Wheel for the third gear of a servo, 50,000 a year. It takes 0.62 N·m at stall from a hardened steel pinion with 9 teeth, module 0.4, 20°, profile shift 0.45, whose axis is 9.15 mm away. The reduction is 4:1.

The wheel is fixed on a steel pinion with 10 teeth of module 0.6 (25°, shift 0.3). The end of that pinion is turned down to 6.43 mm across its tips, with the teeth running through, and enters from below up to a shoulder at the wheel's underside.

Taking that underside as zero, other gears turn at −0.3 mm and a fixed face lies at 2.4 mm. On the side away from the driving pinion, a shaft of 6.5 mm diameter stands 11 mm from the wheel's axis. Everything runs in grease, the wheel at up to 145 rpm.

Four to one on 9 teeth makes 36. With a shift of −0.1 the wheel suits the 9.15 mm centres and is 15.1 mm across the tips, which passes the nearby shaft by 0.19 mm.

The tooth force is 0.62 N·m / 7.3 mm = 85 N on module 0.4 teeth. I estimate 370 MPa at their roots, more than half-hard brass yields at, so the wheel is 42CrMo4, hardened after cutting. Its 2.2 mm width uses the height and leaves 0.2 mm under the fixed face.

The hole is broached to the pinion's own tooth shape. It is 6.4 mm across, so the 6.43 mm tips are tight, while the flanks have 0.04 mm of play all along and the roots more, so they don't fight the centring. The hole's sides are curved like the pinion's flanks, which bulge by about 0.045 mm: straight sides with 0.04 mm at their ends would overlap them by 0.005 mm midway. Over the tips the hole is round, as two flats over each would stand in by 0.01 mm. A countersink on the underside guides the teeth in. The blank is turned from bar and the outer teeth are hobbed.

The part in CadQuery (millimetres):

```python
"""Third wheel, drawn upside down: z = 0 is its upper face, and the underside, where the pinion enters, is at z = 2.2."""

import math
import cadquery as cq

BREAK = 0.1


class Teeth:
    def __init__(self, count, module, shift, backlash=0, angle=20, topping=0):
        self.count = count
        self.module = module
        self.shift = shift
        self.backlash = backlash
        self.angle = angle
        self.topping = topping  # turned off tips that would be too pointed

    @property
    def pitch_r(self):
        return self.module * self.count / 2

    @property
    def tip_r(self):
        return self.pitch_r + self.module * (1 + self.shift) - self.topping

    @property
    def root_r(self):
        return self.pitch_r - self.module * (1.25 - self.shift)

    def half_angle(self, r):
        """Half the angle that a tooth covers at radius r."""
        pressure = math.radians(self.angle)
        thickness = self.module * (math.pi / 2 + 2 * self.shift * math.tan(pressure)) - self.backlash
        roll = math.acos(min(self.pitch_r * math.cos(pressure) / r, 1))
        return math.degrees(thickness / (2 * self.pitch_r) + math.tan(pressure) - pressure - math.tan(roll) + roll)


WHEEL_3 = Teeth(36, 0.4, -0.1, 0.02)
PINION_3 = Teeth(10, 0.6, 0.3, 0.04, 25, 0.04)
WHEEL_3_H = 2.2
STUB_3_D = 6.4
SERRATION_PLAY = 0.04


def polar(r, angle):
    return r * math.cos(math.radians(angle)), r * math.sin(math.radians(angle))


def tooth_gaps(teeth, height):
    """The gaps that the hob cuts, with a tooth on +x."""
    half_pitch = 180 / teeth.count
    start_r = teeth.pitch_r * math.cos(math.radians(teeth.angle))
    radii = (start_r, (2 * start_r + teeth.tip_r) / 3, teeth.tip_r + teeth.module / 10)
    flank = [polar(r, half_pitch - teeth.half_angle(r)) for r in radii]
    foot = polar(teeth.root_r, half_pitch - teeth.half_angle(start_r))
    mouth = (teeth.tip_r + teeth.module, flank[-1][1])
    other_flank = [(x, -y) for x, y in flank]
    gap = (
        cq.Workplane("XY")
        .moveTo(*foot)
        .lineTo(*flank[0])
        .threePointArc(flank[1], flank[2])
        .lineTo(*mouth)
        .lineTo(mouth[0], -mouth[1])
        .lineTo(*other_flank[2])
        .threePointArc(other_flank[1], other_flank[0])
        .lineTo(foot[0], -foot[1])
        .threePointArc((teeth.root_r, 0), foot)
        .close()
        .extrude(height)
        .val()
    )
    return (
        cq.Workplane("XY")
        .polarArray(0, half_pitch, 360, teeth.count)
        .eachpoint(lambda loc: gap.moved(loc), True)
    )


def serration(pinion, stub_d, depth):
    """The broached hole that takes a pinion's turned-down teeth: tight on their tips, free on flanks and roots."""
    play = SERRATION_PLAY / math.cos(math.radians(pinion.angle))  # along the pitch circle; square to the flanks it is SERRATION_PLAY
    backlash = pinion.backlash - 2 * play
    lands = tooth_gaps(
        Teeth(pinion.count, pinion.module, pinion.shift, backlash, pinion.angle, pinion.topping), depth
    )
    core = cq.Workplane("XY").circle(pinion.root_r + 0.4 * pinion.module).extrude(depth)
    return cq.Workplane("XY").circle(stub_d / 2).extrude(depth).cut(lands).union(core)


def toothed_hole(on_pinion, stub_d, depth):
    """Takes a pinion's stub from above, and is countersunk to guide its teeth in; to be cut away."""
    mouth_r = stub_d / 2 + BREAK
    sink = mouth_r - on_pinion.root_r
    countersink = cq.Solid.makeCone(on_pinion.root_r, mouth_r, sink, pnt=cq.Vector(0, 0, depth - sink))
    return serration(on_pinion, stub_d, depth).union(cq.Workplane(obj=countersink))


teeth = WHEEL_3
face = WHEEL_3_H
on_pinion = PINION_3
stub_d = STUB_3_D

result = (
    cq.Workplane("XY")
    .circle(teeth.tip_r)
    .extrude(face)
    .cut(tooth_gaps(teeth, face))
    .cut(toothed_hole(on_pinion, stub_d, face))
)
```
